Landing-gear struts of a drone meet the skids in this fitting.

- Datum: the point where the two tube axes cross, at right angles.
- The skid, a carbon tube 12 mm across, passes straight through.
- The strut, also 12 mm, comes from one side and ends 7 mm from the skid's axis.
- In use the strut leans 16° about the skid's axis. A hard landing presses 94 N upward through the skid at each fitting.
- The joint is permanent, and the carbon must not be drilled.
- Wet grass and grit; low mass.
- Needed: 800 a year.

Because the strut leans about the skid's own axis, the two bores stay square to each other. One fitting serves every corner, and most of it can be turned.

It starts as 6061 bar, 20 mm across. The lathe forms the outside, a 16 mm neck and the strut's socket. Milling then brings the lower end down to a 15 mm barrel round the skid, and a cross bore finishes it. The fitting is then anodised, because bare aluminium against carbon corrodes in the wet.

Both bores are 12.1 mm, which leaves 0.05 mm all round for epoxy, so no screw or hole weakens the carbon. The strut's socket is 13 mm deep. A level landing presses the strut onto the socket's floor, and the glue need not carry it. That floor is only 0.95 mm thick over the skid's bore, but the skid tube lies directly behind it. When one end of the skid strikes first, the glue does carry load. Each skid has two struts, 53 mm apart, and its tip reaches 153.5 mm beyond the nearer one. Both fittings' 188 N at that tip pulls the farther strut with 188 × 153.5 / 53 = 544 N. Over the socket's 490 mm² of glue that is 1.1 MPa, and a structural epoxy holds 10 MPa or more. The wall is 1.95 mm at the neck and 1.45 mm round the skid.

CAD program (build123d, mm):

```python
"""Skid tee. The strut stands in it along z, and the skid passes through it along y."""

from build123d import *

LEAD_IN = 0.3
BOND_GAP = 0.1  # on the diameter, for epoxy
GEAR_D = 12
TEE_D, TEE_TOP, TEE_BARREL_D = 20, 20, 15
TEE_FLOOR, TEE_FLARE, TEE_NECK_D, TEE_NECK_FROM, TEE_NECK_TO = 7, 9, 16, 9, 16


def skid_tee_side():
    """The barrel round the skid, flaring into the socket."""
    outer, barrel = TEE_D / 2, TEE_BARREL_D / 2
    with BuildSketch() as side:
        Circle(barrel)
        Polygon((-barrel, 0), (barrel, 0), (outer + 1, TEE_FLARE), (outer + 1, TEE_TOP), (-outer - 1, TEE_TOP), (-outer - 1, TEE_FLARE), align=None)
    return side.sketch


outer, neck, barrel, bore = TEE_D / 2, TEE_NECK_D / 2, TEE_BARREL_D / 2, GEAR_D + BOND_GAP
side = skid_tee_side()
with BuildPart() as tee:
    with BuildSketch(Plane.XZ):
        Polygon((0, -barrel), (outer, -barrel), (outer, TEE_NECK_FROM), (neck, TEE_NECK_FROM), (neck, TEE_NECK_TO), (outer, TEE_NECK_TO),
                (outer, TEE_TOP - LEAD_IN), (outer - LEAD_IN, TEE_TOP), (0, TEE_TOP), align=None)
    revolve(axis=Axis.Z)
    extrude(Plane.XZ * side, amount=TEE_D, both=True, mode=Mode.INTERSECT)
    with Locations((0, 0, TEE_TOP)):
        CounterSinkHole(bore / 2, bore / 2 + LEAD_IN, TEE_TOP - TEE_FLOOR, 90)
    with Locations(Plane.XZ):
        Hole(bore / 2)

result = tee.part
```
